This wall closes one long side of a sealed, oil-filled transformer tank and cools the oil. Heights count from the upper edge of the tank's floor pan.

- The opening runs from 0 to 688 mm high. Pan and upper collar have flush outer faces, on which the wall is welded oil-tight with at least 10 mm of lap.
- It fits between corner strips 908 mm apart.
- Two 8 mm round bars, 845 mm long, will tie its outer edge at heights of -9 and 699 mm.
- It may reach 215 mm out from the pan's face.
- It gives off 1,500 W to still air at up to 40 °C.
- It must flex to take up about 9 litres as the oil warms, while its pressure swings by about 23 kPa each way. Relief comes at 34 kPa.
- Outdoor use; 1,200 a year.

The wall has to be a radiator and a bellows at once, so it is one thin sheet folded into deep, hollow fins. Sixteen fins, 175 mm deep and 720 mm high, give 16 × 2 × 0.175 × 0.72 = 4.0 m², or 372 W/m² for 1,500 W.

The sheet is 1.2 mm S235, folded from coil at one pitch of 55 mm, with the fins' ends welded shut. Flexing falls with the cube of thickness: 1.5 mm sheet would give only half as much. The price is stress. A face taken as a built-in strip sees 0.023 × 175²/(2 × 1.2²) = 245 MPa against a yield of 235. At relief it would be 0.034 × 175²/(2 × 1.2²) = 362 MPa, and the oil's head adds to that, so the faces may take a lasting set. A pressure test up to relief and a cycling test must come first.

Inside, 8 mm is left for oil, or 6 mm between the beads. Each face is drawn with a shallow bead, 405 x 42 mm, for which I take no credit, as the fin folder may leave it out. The height laps the pan by 15 mm and the collar by 17 mm. About 36 mm stays flat at each end, beside the corner strips.

The model, in FreeCAD:

```python
"""Side fin wall. z = 0 is its lower edge, 15 mm below the pan's upper edge."""

import FreeCAD as App
import Part
from FreeCAD import Vector

WALL_H = 720
WALL_T = 1.2
SIDE_WALL_L = 908
SIDE_FINS = 16
FIN_PITCH, FIN_DEPTH, FIN_GAP, FIN_RIM, FIN_TIP_R, FIN_ROOT_R = 55, 175, 8, 2, 2.6, 2
FIN_W = FIN_GAP + 2 * WALL_T
CRIMP_H, CRIMP_RAMP = 15, 9
CRIMP_DEPTH = 1
BEAD_L, BEAD_W, BEAD_EDGE = 405, 42, 3
BEAD_DEPTH = 1
SIDES = (-1, 1)
EDGE = 0.5


def mirrored(half):
    """The corners of an outline that is symmetric about u = 0."""
    return half + [(-u, v) for u, v in half[::-1]]


def prism(points, direction):
    """The closed outline through the points, extruded."""
    return Part.Face(Part.makePolygon(points + points[:1])).extrude(direction)


def round_corners(shape, x, y, radius):
    """Rounds the upright edges at (-x, y) and (x, y)."""
    edges = [e for e in shape.Edges
             if abs(abs(e.CenterOfMass.x) - x) < 1e-4 and abs(e.CenterOfMass.y - y) < 1e-4]
    return shape.makeFillet(radius, edges)


def bead_outline(x, width):
    """An upright slot across x, in the middle of a fin's face."""
    r, y = width / 2, FIN_DEPTH / 2
    low, high = (WALL_H - BEAD_L + BEAD_W) / 2, (WALL_H + BEAD_L - BEAD_W) / 2
    a, b = Vector(x, y - r, low), Vector(x, y - r, high)
    c, d = Vector(x, y + r, high), Vector(x, y + r, low)
    return Part.Wire([
        Part.LineSegment(a, b).toShape(),
        Part.Arc(b, Vector(x, y, high + r), c).toShape(),
        Part.LineSegment(c, d).toShape(),
        Part.Arc(d, Vector(x, y, low - r), a).toShape(),
    ])


def fin_body(inset):
    """One fin, from the wall's inner face outward: its skin, or with an inset of one sheet the oil in it."""
    half, depth = FIN_W / 2 - inset, WALL_T + FIN_DEPTH - inset
    low, high = FIN_RIM, WALL_H - FIN_RIM
    body = Part.makeBox(2 * half, depth, WALL_H, Vector(-half, 0, 0))
    body = round_corners(body, half, depth, FIN_TIP_R - inset)
    # Crimped and welded ends
    side = [(half - CRIMP_DEPTH, low + inset), (half - CRIMP_DEPTH, low + CRIMP_H), (half + CRIMP_DEPTH, low + CRIMP_H + 2 * CRIMP_RAMP),
            (half + CRIMP_DEPTH, high - CRIMP_H - 2 * CRIMP_RAMP), (half - CRIMP_DEPTH, high - CRIMP_H), (half - CRIMP_DEPTH, high - inset)]
    body = body.common(prism([Vector(u, 0, v) for u, v in mirrored(side)], Vector(0, 2 * depth, 0)))
    # The roots blend into the wall
    foot, floor, crimp = FIN_W / 2 + FIN_ROOT_R + EDGE, WALL_T - inset, low + CRIMP_H + CRIMP_RAMP + inset
    root = [(foot, floor - WALL_T), (foot, floor), (half, floor), (half, FIN_W)]
    blend = prism([Vector(u, v, crimp) for u, v in mirrored(root)], Vector(0, 0, WALL_H - 2 * crimp))
    blend = round_corners(blend, half, floor, FIN_ROOT_R + inset)
    body = body.fuse(blend).removeSplitter()
    # A stiffening bead in each face
    for s in SIDES:
        bead = Part.makeLoft([bead_outline(s * half, BEAD_W),
                              bead_outline(s * (half - BEAD_DEPTH), BEAD_W - 2 * BEAD_EDGE)], True, True)
        body = body.cut(bead)
    return body


length = SIDE_WALL_L
count = SIDE_FINS

skin, oil = fin_body(0), fin_body(WALL_T)
places = [Vector((i - (count - 1) / 2) * FIN_PITCH, 0, 0) for i in range(count)]

wall = Part.makeBox(length, WALL_T, WALL_H, Vector(-length / 2, 0, 0))
wall = wall.multiFuse([skin.translated(p) for p in places]).removeSplitter()
wall = wall.cut([oil.translated(p) for p in places])

result = wall.removeSplitter()
Part.show(result)
```
